This bracket passes the push of a lifting actuator to the carriage of a patient lift. Origin: centre of the actuator's rod eye; y rearward, z up, in mm.

- Rod end: 25 wide, with flats 18 apart across y, ending 12.5 above the eye.
- A 10 mm load pin, 55 long under its head, enters from the rear along y. Its flag is held by an M5 screw at x = 16 and must keep the pin from turning.
- Carriage plate: rear face at y = -77.65, with four screw holes for M8 at x ±13, z -6 and 28.
- Below z = -18, guide rails on both sides leave 70 of width.
- At the bottom of the stroke the bracket lands on a steel wall, y -44.5 to -39.7, z = -20.
- Push: 3,000 N upward.
- Indoors; 60 a year.

The push acts 77.65 mm behind the carriage plate, so this is a short cantilever: 3,000 N × 77.65 mm = 233 N m. It tips about the top edge and pulls each lower M8 screw with 233,000 × 48 / 5,000 = 2.2 kN. The threads are 18 mm deep in the aluminium.

I mill it from one 6061 block, 50 mm wide. A slot of 18.2 mm takes the rod's flats and leaves a cheek on each side, so the pin is held at both ends. The rear cheek's 1,500 N returns over the slot's roof, 19.6 mm thick there: 1,500 × 28.4 / 3,200 mm³ = 13 MPa.

The pin's bore is 58 mm deep, 3 mm more than the pin, so the flag seats on the rear face. An M5 thread beside it holds the flag. The flat underside lies 20 mm below the eye and lands on the steel wall.

The model, in CadQuery:

```python
"""Lift head. About the actuator's rod eye. Its underside lands on the mast at the foot of the stroke."""

import cadquery as cq

INCH = 25.4
PITCH = {3: 0.5, 4: 0.7, 5: 0.8, 6: 1, 8: 1.25, 10: 1.5, 12: 1.75}
TAP_DRILL = {3: 2.5, 4: 3.3, 5: 4.2, 6: 5, 8: 6.8, 10: 8.5, 12: 10.2}
LIFT_RANGE = (-290, 170)
MAST_D = 3.5 * INCH
MAST_FRONT = 626
MAST_Y = MAST_FRONT + MAST_D / 2
MAST_TOP = 1150
GUIDE_STACK = 30
BLOCK_SEAT = 4.7
RAIL_SEAT = 1.5
ACTUATOR_Z = 420
ACTUATOR_SHUT = 730
ACTUATOR_STROKE = 500
ROD_FLATS = 18
LIFT_PIN = 10
ACTUATOR_LOWEST = ACTUATOR_Z + ACTUATOR_SHUT + (ACTUATOR_STROKE - LIFT_RANGE[1] + LIFT_RANGE[0]) / 2  # the lift works in the middle of the stroke
HEAD_HALF, HEAD_REAR, HEAD_BELOW, HEAD_ABOVE = 25, 700, ACTUATOR_LOWEST - MAST_TOP, 42
CARRIAGE_BACK = MAST_FRONT - BLOCK_SEAT - GUIDE_STACK + RAIL_SEAT


def tapped(plane, points, m, depth):
    """A blind thread with its tap drill three pitches deeper."""
    thread = cq.Workplane(plane).pushPoints(points).circle(m / 2).extrude(depth)
    drill = cq.Workplane(plane).pushPoints(points).circle(TAP_DRILL[m] / 2).extrude(depth + 3 * PITCH[m])
    return thread.union(drill)


HEAD_SCREWS = [(z, x) for x in (-13, 13) for z in (-6, 28)]
LOAD_PIN_L = 55
KEEPER = (16, 4)
HEAD_ROOF = 16

front, rear = CARRIAGE_BACK - MAST_Y, HEAD_REAR - MAST_Y
front_plane = cq.Plane.named("ZX", origin=(0, front, 0))  # both planes face into the head
rear_plane = cq.Plane.named("XZ", origin=(0, rear, 0))

head = (
    cq.Workplane("YZ")
    .polyline([(front, -HEAD_BELOW), (rear, -HEAD_BELOW), (rear, 30), (front + 25, HEAD_ABOVE), (front, HEAD_ABOVE)])
    .close()
    .extrude(HEAD_HALF, both=True)
    .faces(">Y")
    .edges(">Z")
    .fillet(8)
)
rod_slot = (
    cq.Workplane("XY", origin=(0, 0, -HEAD_BELOW))
    .box(2 * HEAD_HALF, ROD_FLATS + 0.2, HEAD_BELOW + HEAD_ROOF, centered=(True, True, False))
)
head = (
    head.cut(rod_slot)
    .cut(cq.Workplane(rear_plane).circle(LIFT_PIN / 2).extrude(LOAD_PIN_L + 3))
    .cut(tapped(rear_plane, [(KEEPER[0], 0)], 5, 12))
    .cut(tapped(front_plane, HEAD_SCREWS, 8, 18))
)

result = head
```
